- Carries up to nine cables lengthwise over a wheel drive that moves.
- Datum: the drive's axis in plan, at the floor plate's top face; y runs to the rear.
- Below it, the drive's 80 mm square housing tops out at z 95 mm and spans y ±40 mm. Its front edge can rise 8 mm as the wheel follows the floor.
- Behind the drive, from y 60 mm on, the floor plate can take M5 threads.
- Cables, 3.5 to 8 mm thick and about 1 kg in all, lie side by side over some 50 mm. They need support from y −90 to +70 mm and must be tied down.
- A chain and a lifting deck run above, so the bridge should stay low. The chain's wear track crosses right over it, with its underside at z 120 mm.
- 400 a year, in a dry hall.

The bridge stands on one foot behind the drive, where the floor takes its screws, and reaches forward over it. It is a Z of 4 mm S235, laser-cut, bent twice and zinc plated.

The top surface is at 109 mm and its underside at 105 mm. That is 10 mm above the drive at rest and 2 mm when the drive's front edge is fully up. With 8 mm cables on it the bridge tops out at 117 mm, 3 mm below the chain's wear track. The leg stands at y 72 mm, behind the drive, and the foot runs 36 mm further back with two M5 screws.

The arm reaches 162 mm forward of the leg, so it has to be stiff. At 54 mm wide and 4 mm thick it droops by about 0.3 mm under 1 kg of cable, so more than 1 mm stays free above the drive, provided that the bends are true. The drive's front edge lies 112 mm forward of the leg, and there 1° of error in a bend lowers the arm by 2 mm, the whole gap. So with the foot clamped flat, the underside at y −40 mm must measure 104.5 to 106 mm before the bridge is plated. The width holds the cables in a single layer, and ties pass round the whole arm at y −75 and +62 mm, where their bands stay out of the gap above the drive. Over 8 mm cables a band reaches 118 mm and passes under the wear track, but a tie's head, 4 mm thick, reaches 122 mm and would foul it. So the heads must sit at the middle of the arm's width, where they lie beside the track. Four 20 mm holes run along it.

The part in build123d (millimetres):

```python
"""Cable bridge."""

from build123d import *

SIDES = ENDS = (-1, 1)  # left and right; front (-y) and rear
CLEAR = {3: 3.4, 4: 4.5, 5: 5.5, 6: 6.6, 8: 9, 10: 11, 12: 13.5}  # ISO 273 medium
FLOOR = 45
STEP_HOLE_EDGE = 10
BRIDGE_STEP = (154, 4, 54, 90, 72, 36)


def step_holes(step):
    """The two screws in the foot of a stepped bracket."""
    _, _, width, _, leg, foot = step
    return [(s * (width / 2 - STEP_HOLE_EDGE), leg + foot - STEP_HOLE_EDGE) for s in SIDES]


def bent(line, thick, radius):
    """Section of a sheet that is bent along this middle line, with this inside radius."""
    with BuildSketch() as section:
        with BuildLine():
            FilletPolyline(*line, radius=radius + thick / 2)
        trace(line_width=thick)
    return section.sketch


def step_line(step):
    top, thick, _, nose, leg, foot = step
    return [(-nose, top - FLOOR - thick / 2), (leg, top - FLOOR - thick / 2), (leg, thick / 2), (leg + foot, thick / 2)]


def stepped(step, holes, hole):
    """A Z bracket: its foot stands on the floor plate behind the drive that its arm spans."""
    _, thick, width, *_ = step
    with BuildPart() as bracket:
        with BuildSketch(Plane.YZ):
            add(bent(step_line(step), thick, thick))
        extrude(amount=width / 2, both=True)
        with Locations(*step_holes(step)):
            Hole(CLEAR[5] / 2)
        with Locations(*holes):
            Hole(hole / 2)
    return bracket.part


with BuildPart() as bridge:
    add(stepped(BRIDGE_STEP, [(0, y) for y in range(-70, 60, 36)], 20))

result = bridge.part
```
